Main case of a worm reducer, 20,000 a year. Origin: output axis, mid-width; x along output, y along worm, z up.

- Worm axis z 75; wheel 129 × 22, entering from −x.
- Front: flange seat y −86, spigot 62 × 8, six M6 on 74 from x; then bearing 62 × 18.
- Rear: bearing 52 × 16.25, back at y 60; 2 mm shim, DIN 472 circlip; cap 55 × 8.
- +x: bearing 80 × 16 from x 33.5; 0.5 shim; seal 72 × 8. Machine face x 57, spigot 95 to x 60, eight M8 on 115 from y.
- −x: cover seat x −43, spigot 134 × 9, eight M6 on 146, 22.5° from y.
- Holes 11.5: z −86 and 119, at x ±45, y ±60; y ±87, at x ±45, z −60, rear also z 93.
- M16 × 1.5 plugs: top, rear, bottom.
- Worm thrust 3 kN either way; 280 W heat; oil-tight.

The case needs many faces square to each other, thin walls and cooling surface, 20,000 times a year. That suits pressure die casting in A380 with slides, then machining of the seats.

I leave the +x side closed, so it holds its bearing and seal in one wall, and open the −x side to 134 mm so that the 129 mm wheel passes. The worm's room is cored from front and rear.

The rear thrust ends on the circlip groove. Its shoulder, between 52.2 and 55 mm, has 236 mm², so 3 kN gives 13 MPa. The cap stops on its own shoulder behind it.

The frames have 6 mm walls with 2 mm raised pads, so only the pads are faced and the feet are 8 mm thick. Seven fins, 8.5 mm apart, run down the front, under the belly and up the rear. They thin from 3.4 to 1.8 mm towards their edges. The plug faces lie below the pads, so the plugs never touch the machine.

CAD program (build123d, mm):

```python
"""Housing."""

import math
from functools import cache
from build123d import *

CENTRES = 75
BASE, TOP, END, SIDE = 86, 119, 87, 56  # to the pads' faces and the frames' edges
PAD_RISE, PAD_W, PAD_L = 2, 24, 42
BOLT_HOLE, BOLT_X, BOLT_Y, BOLT_LOW, BOLT_HIGH = 11.5, 45, 60, -60, 93
PAD_POCKET, PAD_POCKET_AT, PAD_BOSS_R = (36, 17), 4, 9.5  # an end pad is sunk round its hole's boss
LEG_PANELS = {-1: [(-41, 66), (70, 115)], 1: [(-41, 74)]}  # front and rear: from, to
FRAME_WALL, FRAME_FLOOR = 6, 31
BELLY_R, BELLY_SIDE, BELLY_TOP = 71, 26, 103  # the waist between the frames
BAY_END, BAY_LOW, BAY_TOP, BAY_FLOOR = 66, 55, 99, 16  # where the sides are cored down to the worm's tube
DRUM_R, DRUM_FACE = 72, 49
FINS, FIN_PITCH, FIN_TIP, FIN_ROOT, FIN_TAPER, FIN_CORNER = 7, 8.5, 1.8, 3.4, 36, 8
TOP_FINS, TOP_FIN_H = 5, 11
TUBE_RIBS = [(20, 33, -50, 54), (10, 38, -43, 43),  # above the worm's axis, crest, from, to
             *[(z, 41, *span) for z in (0, -10, -20) for span in ((-80, -42), (42, 80))]]
TUBE_LUG = (69.5, 103.5)  # bosses in the upper rear corners
WORM_FACE, BOSS_R, TUBE_R, WAIST_R = 86, 43, 33, 31.5  # the flange's seat, and the worm's tube behind it
STOCK, DRAFT, CORE_DRAFT = 0.5, 1.5, 3  # die castings
STAR_FACE, STAR_D, STAR_PCD, STAR_N, STAR_THREAD = 57, 140, 115, 8, (8, 1.25, 14)
SCALLOP_AT, SCALLOP_R = 95, 36
STAR_POCKET = [(49, 1.5), (52, 1.5), (54.5, 6), (64.5, 6), (53, 18.5), (46, 17.5), (48.5, 8.5)]
SPIGOT_D, SPIGOT_FACE, GUTTER = 94.98, 60, (39, 44.5)
WALL_IN, WALL_WEB = 34, 45.5  # a side wall's inner face, and its pockets' floor
COVER_SEAT, COVER_R, COVER_BORE, LOBE_R, COVER_THREAD = 43, 73, 134, 6.5, (6, 1, 11.5)
SCREW_HOLE = 6.6
LEAD_IN = 0.8
CORD_LEAD_IN = 1.6
RIB_W = 3
FLANGE_PCD = 74
FLANGE_N = 6
BOSS_BACK = 56.5
BOSS_POCKET = (34, 40)
FLANGE_THREAD, THREAD_SUNK = (6, 1, 20), 6  # the thread starts behind a cast counterbore
FRONT_BEARING, REAR_BEARING, WHEEL_BEARING = (35, 62, 18), (25, 52, 16.25), (50, 80, 16)
OUTPUT_SEAL = (50, 72, 8)
SEAL_SUNK = 0.5
CAP_D, CAP_W, CUP_WAY_D = 55, 8, 52.2  # the cap stops on a shoulder, and the rear cup passes freely behind it
CLIP_GROOVE = 55
CLIP_SLOT = 2.15
CLIP_BACK = 64
PORT_THREAD = (16, 1.5, 23)
PORT_BOSS_R = 13
PORT_FACE_D = 24
PORT_PIN = 11.5
FILL_Z, DRAIN_Z = 113.5, -80  # the plugs stay below the pads
REAR_PORT_Y, REAR_PORT_Z = 77, 21  # filler or drain when the worm stands upright
FRONT_SEAT_END, REAR_SEAT_END = 58, 43
BEARING_FLOOR, CAP_FLOOR = WALL_IN + WHEEL_BEARING[2], END - SEAL_SUNK - CAP_W
CLOSED, OPEN = Plane.YZ.location, Rot(0, 0, 180) * Plane.YZ.location
FRONT, REAR = Pos(0, 0, CENTRES) * Rot(90, 0, 0), Pos(0, 0, CENTRES) * Rot(-90, 0, 0)
PORTS = [Pos(0, 0, FILL_Z), Pos(0, REAR_PORT_Y, REAR_PORT_Z) * Rot(-90, 0, 0), Pos(0, 0, DRAIN_Z) * Rot(180, 0, 0)]
END_PADS = [Plane((x, way * END, z), x_dir=(0, 0, z), z_dir=(0, way, 0)).location
            for way, z in ((-1, BOLT_LOW), (1, BOLT_LOW), (1, BOLT_HIGH)) for x in (-BOLT_X, BOLT_X)]
FLAT_PADS = [Plane((x, y, z), z_dir=(0, 0, z)).location
             for z in (-BASE, TOP) for y in (-BOLT_Y, BOLT_Y) for x in (-BOLT_X, BOLT_X)]
STAR_HOLES = PolarLocations(STAR_PCD / 2, STAR_N).locations
COVER_HOLES = PolarLocations(COVER_R, STAR_N, 180 / STAR_N).locations
FLANGE_HOLES = PolarLocations(FLANGE_PCD / 2, FLANGE_N).locations
ON_BASE, OUTWARD = (Align.CENTER, Align.CENTER, Align.MIN), (Align.MIN, Align.CENTER)


def turned(*outline):
    """A body of revolution about z, from (radius, z) corners."""
    with BuildPart() as body:
        with BuildSketch(Plane.XZ):
            Polygon(*outline, align=None)
        revolve(axis=Axis.Z)
    return body.part


def ring(bore, outside, start, end):
    return turned((bore / 2, start), (outside / 2, start), (outside / 2, end), (bore / 2, end))


def seat(d, floor, mouth, lead_in=LEAD_IN):
    """A bore with a lead-in at its mouth."""
    return turned((0, floor), (d / 2, floor), (d / 2, mouth - lead_in), (d / 2 + lead_in * math.tan(math.pi / 6), mouth), (0, mouth))


def tap_drill(d, pitch, depth):
    """The drill for a blind thread, and how deep its point goes."""
    return round(d - pitch, 1), round(depth + 1.6 * pitch + 0.18 * (d - pitch), 1)


def tapped(d, pitch, depth):
    """A blind tapped hole, down from z = 0."""
    drill, tip = tap_drill(d, pitch, depth)
    return turned((0, 0), (d / 2, 0), (d / 2, -depth), (drill / 2, -depth), (drill / 2, 0.18 * drill - tip), (0, -tip))


def core_pin(d, pitch, depth):
    """The cored lead of such a hole."""
    drill, tip = tap_drill(d, pitch, depth)
    return turned((0, STOCK), (drill / 2 - 0.2, STOCK), (drill / 2 - 0.2 - min(tip / 28, 0.7), 1 - tip), (0, 1 - tip))


def down(z):
    """A sketch plane for pockets that are sunk from z."""
    return Plane((0, 0, z), x_dir=(1, 0, 0), z_dir=(0, 0, -1))


@cache
def star_boss():
    """The eight-pointed side face of housing and cover, as cast."""
    high = STAR_FACE + STOCK - DRUM_FACE
    with BuildPart() as boss:
        with BuildSketch(Plane.XY.offset(DRUM_FACE)) as star:
            Circle(STAR_D / 2)
            with PolarLocations(SCALLOP_AT, STAR_N, 180 / STAR_N):
                Circle(SCALLOP_R, mode=Mode.SUBTRACT)
            fillet([v for v in star.vertices() if abs(v.Y) > 1], 2)
        extrude(amount=high, taper=DRAFT)
        with BuildSketch(Plane.XY.offset(STAR_FACE)):
            Circle(SPIGOT_D / 2 + STOCK)
        extrude(amount=SPIGOT_FACE + STOCK - STAR_FACE, taper=CORE_DRAFT)
        with BuildSketch(mode=Mode.PRIVATE) as pair:
            Polygon(*STAR_POCKET, align=None)
            fillet(pair.vertices(), 1)
            mirror(about=Plane.XZ)
        with BuildSketch(down(STAR_FACE + STOCK)):
            with PolarLocations(0, STAR_N):
                add(pair.sketch)
        extrude(amount=high - STOCK, taper=CORE_DRAFT, mode=Mode.SUBTRACT)
        with BuildSketch(down(SPIGOT_FACE + STOCK)) as gutter:
            Circle(GUTTER[1])
            Circle(GUTTER[0], mode=Mode.SUBTRACT)
            with PolarLocations(0, STAR_N):
                Rectangle(STAR_D / 2, 2, align=OUTWARD, mode=Mode.SUBTRACT)
            fillet(gutter.vertices(), 1)
        extrude(amount=7, taper=CORE_DRAFT, mode=Mode.SUBTRACT)
    return boss.part


def wall_core(radius, mouth, draft):
    """The cored room inside a side wall, round the bearing's ring and eight ribbed bosses."""
    bearing, seal = WHEEL_BEARING[1] / 2 - 0.3, OUTPUT_SEAL[1] / 2 - 0.3
    floor, end, corner = BEARING_FLOOR - STOCK, SPIGOT_FACE + STOCK, radius - (WALL_WEB - mouth) * math.tan(math.radians(draft))
    with BuildPart() as core:
        add(turned((0, mouth), (radius, mouth), (corner, WALL_WEB), (0, WALL_WEB)))
        with BuildSketch(down(WALL_WEB)), Locations(STAR_HOLES):
            Circle(6.4)
            Rectangle(32, 4)
        extrude(amount=8.5, taper=CORE_DRAFT, mode=Mode.SUBTRACT)
        add(turned((0, WALL_WEB), (bearing + 5, WALL_WEB), (bearing + 4.4, WALL_IN), (0, WALL_IN)), mode=Mode.SUBTRACT)
        add(turned((0, WALL_IN), (bearing, WALL_IN), (bearing - STOCK, floor), (seal, floor), (seal - STOCK, end), (0, end)))
        with Locations((0, 0, STAR_FACE)), Locations(STAR_HOLES):
            add(core_pin(*STAR_THREAD))
    return core.part


@cache
def side_cuts():
    """What is machined off a side wall: face, spigot, bearing and seal seats, tapped holes."""
    with BuildPart() as cuts:
        add(ring(SPIGOT_D, STAR_D + 2, STAR_FACE, SPIGOT_FACE))
        add(ring(0, STAR_D + 2, SPIGOT_FACE, SPIGOT_FACE + 1))
        add(seat(OUTPUT_SEAL[1], BEARING_FLOOR, SPIGOT_FACE))
        add(Rot(180, 0, 0) * seat(WHEEL_BEARING[1], -BEARING_FLOOR, -WALL_IN))
        with Locations((0, 0, STAR_FACE)), Locations(STAR_HOLES):
            add(tapped(*STAR_THREAD))
    return cuts.part


def lobed_disc(start, end, draft=DRAFT):
    """The outline of the cover and of its seat, with a lobe for each screw."""
    with BuildPart() as disc:
        with BuildSketch(Plane.XY.offset(start)) as outline:
            Circle(COVER_R)
            with Locations(COVER_HOLES):
                Circle(LOBE_R)
            fillet([v for v in outline.vertices() if abs(v.Y) > 1 and Vector(v).length < COVER_R + 0.01], 3)
        extrude(amount=end - start, taper=draft)
    return disc.part


def hull(inset=0):
    """Two side frames and the waist between them, still solid."""
    with BuildPart() as body:
        for x, back in ((SIDE, PAD_RISE), (SIDE - PAD_W, PAD_RISE), (BELLY_SIDE, END - BELLY_R), (BELLY_SIDE - 1, END / 2)):
            with BuildSketch(Plane.YZ.offset(x + inset / 3)), Locations((0, (TOP - BASE) / 2)):
                Rectangle(2 * (END - back - inset), TOP + BASE - 2 * (back + inset))
        loft(ruled=True)
        mirror(about=Plane.YZ)
        with BuildSketch(Plane.YZ):
            Circle(BELLY_R - inset)
            y, low, high = BELLY_R - inset, BAY_LOW - 4 + inset, BELLY_TOP - inset
            Polygon((0, low - 2), (y, low), (y, high), (-y, high), (-y, low - 5), (0, low - 32), align=None)
        extrude(amount=BELLY_SIDE + 2, both=True)
    return body.part


def belly_fins():
    """Cooling fins down the front, under the waist and up the rear."""
    tip, low = END - PAD_RISE - 1, BASE - PAD_RISE - 1
    with BuildPart() as fin:
        with BuildSketch(Plane.YZ):
            half = [(tip - FIN_CORNER, -low), (tip, FIN_CORNER - low), (tip, 0), (tip - 2 * FIN_CORNER, FIN_CORNER)]
            Polygon(*half, *[(-y, z) for y, z in reversed(half)], align=None)
        extrude(amount=FIN_ROOT, both=True)
        for plane, edge in ((Plane.XY, tip), (Plane.XZ, low)):  # it thins toward its edges
            with BuildSketch(plane):
                half = [(FIN_TIP / 2, -edge), (FIN_ROOT / 2, FIN_TAPER - edge), (FIN_ROOT / 2, edge - FIN_TAPER), (FIN_TIP / 2, edge)]
                Polygon(*half, *[(-x, y) for x, y in reversed(half)], align=None)
            extrude(amount=END, both=True, mode=Mode.INTERSECT)
    return [Pos((k - FINS // 2) * FIN_PITCH) * fin.part for k in range(FINS)]


def worm_cores():
    """The cored room for the worm, from the front and from the rear."""
    front, rear, mouth = FRONT_BEARING[1] / 2 - 0.3, REAR_BEARING[1] / 2 - 0.3, WORM_FACE + STOCK
    return [FRONT * turned((0, mouth), (front, mouth), (front - 0.9, 48), (27.8, 40), (26.4, -REAR_SEAT_END), (0, -REAR_SEAT_END)),
            REAR * turned((0, END + STOCK), (rear, END + STOCK), (rear - 0.8, REAR_SEAT_END), (0, REAR_SEAT_END))]


@cache
def housing_casting():
    with BuildPart() as case:
        add(hull())
        # corner pads; the upper front one has no end face, since the flange stands there
        with BuildSketch(Plane.YZ.offset(SIDE - PAD_W), Plane.YZ.offset(-SIDE)):
            with Locations((0, (TOP - BASE) / 2)):
                with GridLocations(2 * END + STOCK - PAD_L, TOP + BASE + STOCK - PAD_L, 2, 2):
                    Rectangle(PAD_L + STOCK, PAD_L + STOCK)
            with Locations((PAD_RISE - END, 0)):
                Rectangle(PAD_L, 2 * TOP, align=(Align.MAX, Align.MIN), mode=Mode.SUBTRACT)
        extrude(amount=PAD_W)
        with BuildSketch(*[pad * down(STOCK).location for pad in END_PADS]) as pocket:
            with Locations((PAD_POCKET_AT, 0)):
                Rectangle(*PAD_POCKET)
            Circle(PAD_BOSS_R, mode=Mode.SUBTRACT)
            fillet([v for v in pocket.vertices() if abs(v.Y) > 1], 1.5)
        extrude(amount=4.5, taper=2 * CORE_DRAFT, mode=Mode.SUBTRACT)
        for way, panels in LEG_PANELS.items():
            for low, high in panels:
                with BuildSketch(Plane((0, way * (END - PAD_RISE), (low + high) / 2), x_dir=(1, 0, 0), z_dir=(0, -way, 0))):
                    with GridLocations(2 * BOLT_X, 0, 2, 1):
                        RectangleRounded(17, high - low, 3)
                extrude(amount=1.5, taper=20, mode=Mode.SUBTRACT)
        # the sunken sides, with ribs and a lug left standing
        with BuildPart(mode=Mode.SUBTRACT) as sunk:
            with BuildSketch(Plane((SIDE, 0, (TOP - BASE) / 2), x_dir=(0, -1, 0), z_dir=(-1, 0, 0))):
                RectangleRounded(2 * (END - PAD_RISE - FRAME_WALL), TOP + BASE - 2 * (PAD_RISE + FRAME_WALL), 2.8)
            extrude(amount=SIDE - FRAME_FLOOR, taper=DRAFT)
            fillet(sunk.edges().group_by(Axis.X)[0], 2)
            with BuildSketch(Plane((FRAME_FLOOR, 0, 0), x_dir=(0, -1, 0), z_dir=(-1, 0, 0))) as bay:
                Polygon((-BAY_END, BAY_LOW), (0, BAY_LOW), (BAY_END, BAY_LOW - 9), (BAY_END, BAY_TOP), (-BAY_END, BAY_TOP), align=None)
                Circle(COVER_R + 0.3, mode=Mode.SUBTRACT)
                fillet(bay.vertices(), 2)
            extrude(amount=FRAME_FLOOR - BAY_FLOOR, taper=DRAFT)
            for z, crest, start, end in TUBE_RIBS:
                foot = math.sqrt((WAIST_R - 2.5) ** 2 - z**2)
                with BuildSketch(Plane.YZ.offset(foot)), Locations(((start + end) / 2, CENTRES + z)):
                    SlotOverall(end - start, RIB_W)
                extrude(amount=crest - foot, taper=DRAFT, mode=Mode.SUBTRACT)
            (high, crest, *_), (low, *_) = TUBE_RIBS[:2]  # a web ties the two long ribs
            with BuildSketch(Plane.YZ.offset(BAY_FLOOR)), Locations((0, CENTRES + (high + low) / 2)):
                Rectangle(RIB_W, high - low)
            extrude(amount=crest - BAY_FLOOR, taper=DRAFT, mode=Mode.SUBTRACT)
            add(CLOSED * Pos(*TUBE_LUG, FRAME_FLOOR) * turned((0, -1), (5.2, -1), (5, 2.5), (3, 4.5), (0, 4.5)), mode=Mode.SUBTRACT)
            mirror(about=Plane.YZ)
        # the worm's tube with its flange boss
        front, rear = WORM_FACE + STOCK, -END - STOCK
        add(FRONT * turned((0, front), (BOSS_R, front), (BOSS_R + 0.6, BOSS_BACK), (TUBE_R + 1, BOSS_BACK - 1), (TUBE_R + 1, 47),
                           (WAIST_R, 38), (WAIST_R - 1, -48), (TUBE_R, -49.5), (TUBE_R - 0.7, rear), (0, rear)))
        add(belly_fins())
        with BuildSketch(Plane.XY.offset(BELLY_TOP)), GridLocations(FIN_PITCH, 0, TOP_FINS, 1):
            SlotOverall(2 * BELLY_R - 2, RIB_W, rotation=90)
        extrude(amount=TOP_FIN_H, taper=DRAFT)
        with Locations(PORTS):
            add(turned((0, STOCK), (PORT_BOSS_R, STOCK), (PORT_BOSS_R + 0.5, -20), (0, -20)))
        # the closed side's drum, and the cover's seat
        with BuildSketch(Plane.YZ.offset(FRAME_FLOOR - 1)):
            Circle(DRUM_R)
        extrude(amount=DRUM_FACE - FRAME_FLOOR + 1, taper=DRAFT)
        fillet(case.edges().filter_by(GeomType.CIRCLE).filter_by_position(Axis.X, DRUM_FACE - 0.1, DRUM_FACE + 0.1), 1.2)
        add(CLOSED * star_boss())
        add(OPEN * lobed_disc(FRAME_FLOOR - 1.5, COVER_SEAT + STOCK))
        # the rooms for wheel and worm
        add(CLOSED * wall_core(COVER_BORE / 2 - 0.3, -COVER_SEAT - 1, 1), mode=Mode.SUBTRACT)
        add(worm_cores(), mode=Mode.SUBTRACT)
        with BuildSketch(FRONT * down(front).location) as pockets:  # between the flange's screws
            Circle(BOSS_POCKET[1])
            Circle(BOSS_POCKET[0], mode=Mode.SUBTRACT)
            with Locations(FLANGE_HOLES):
                Rectangle(12, 12, mode=Mode.SUBTRACT)
            fillet(pockets.vertices(), 1.5)
        extrude(amount=front - BOSS_BACK - 2, taper=2, mode=Mode.SUBTRACT)
        with Locations(FRONT * Pos(0, 0, WORM_FACE - THREAD_SUNK)), Locations(FLANGE_HOLES):
            add(core_pin(*FLANGE_THREAD), mode=Mode.SUBTRACT)
            Cone(SCREW_HOLE / 2 - 0.2, SCREW_HOLE / 2 + 0.1, THREAD_SUNK + STOCK, align=ON_BASE, mode=Mode.SUBTRACT)
        with Locations(OPEN * Pos(0, 0, COVER_SEAT)), Locations(COVER_HOLES):
            add(core_pin(*COVER_THREAD), mode=Mode.SUBTRACT)
        with Locations(PORTS):
            add(turned((0, 4), (7.1, 4), (6.4, -PORT_PIN), (0, -PORT_PIN)), mode=Mode.SUBTRACT)
    return case.part


with BuildPart() as case:
    add(housing_casting())
    with Locations((0, 0, -BASE)):
        Box(4 * SIDE, 2 * END, BASE + TOP, align=ON_BASE, mode=Mode.INTERSECT)  # the pads are faced
    with Locations(END_PADS + FLAT_PADS):
        Hole(BOLT_HOLE / 2, PAD_RISE + FRAME_WALL + 2)
    add(CLOSED * side_cuts(), mode=Mode.SUBTRACT)
    add(OPEN * lobed_disc(COVER_SEAT, COVER_SEAT + 1, draft=0), mode=Mode.SUBTRACT)
    add(OPEN * seat(COVER_BORE, WALL_IN - 1, COVER_SEAT, CORD_LEAD_IN), mode=Mode.SUBTRACT)
    with Locations(OPEN * Pos(0, 0, COVER_SEAT)), Locations(COVER_HOLES):
        add(tapped(*COVER_THREAD), mode=Mode.SUBTRACT)
    add(FRONT * ring(0, 2 * BOSS_R + 1, WORM_FACE, END), mode=Mode.SUBTRACT)
    add(FRONT * seat(FRONT_BEARING[1], FRONT_SEAT_END, WORM_FACE, CORD_LEAD_IN), mode=Mode.SUBTRACT)
    add(REAR * seat(CAP_D, CAP_FLOOR, END), mode=Mode.SUBTRACT)
    add(REAR * ring(0, CUP_WAY_D, CLIP_BACK, CAP_FLOOR), mode=Mode.SUBTRACT)
    add(REAR * ring(0, REAR_BEARING[1], REAR_SEAT_END - 1, CLIP_BACK), mode=Mode.SUBTRACT)
    add(REAR * ring(0, CLIP_GROOVE, CLIP_BACK - CLIP_SLOT, CLIP_BACK), mode=Mode.SUBTRACT)
    with Locations(FRONT * Pos(0, 0, WORM_FACE - THREAD_SUNK)), Locations(FLANGE_HOLES):
        add(tapped(*FLANGE_THREAD), mode=Mode.SUBTRACT)
    with Locations(PORTS):
        CounterBoreHole(PORT_THREAD[0] / 2, PORT_FACE_D / 2, 0, PORT_THREAD[2])

result = case.part
```
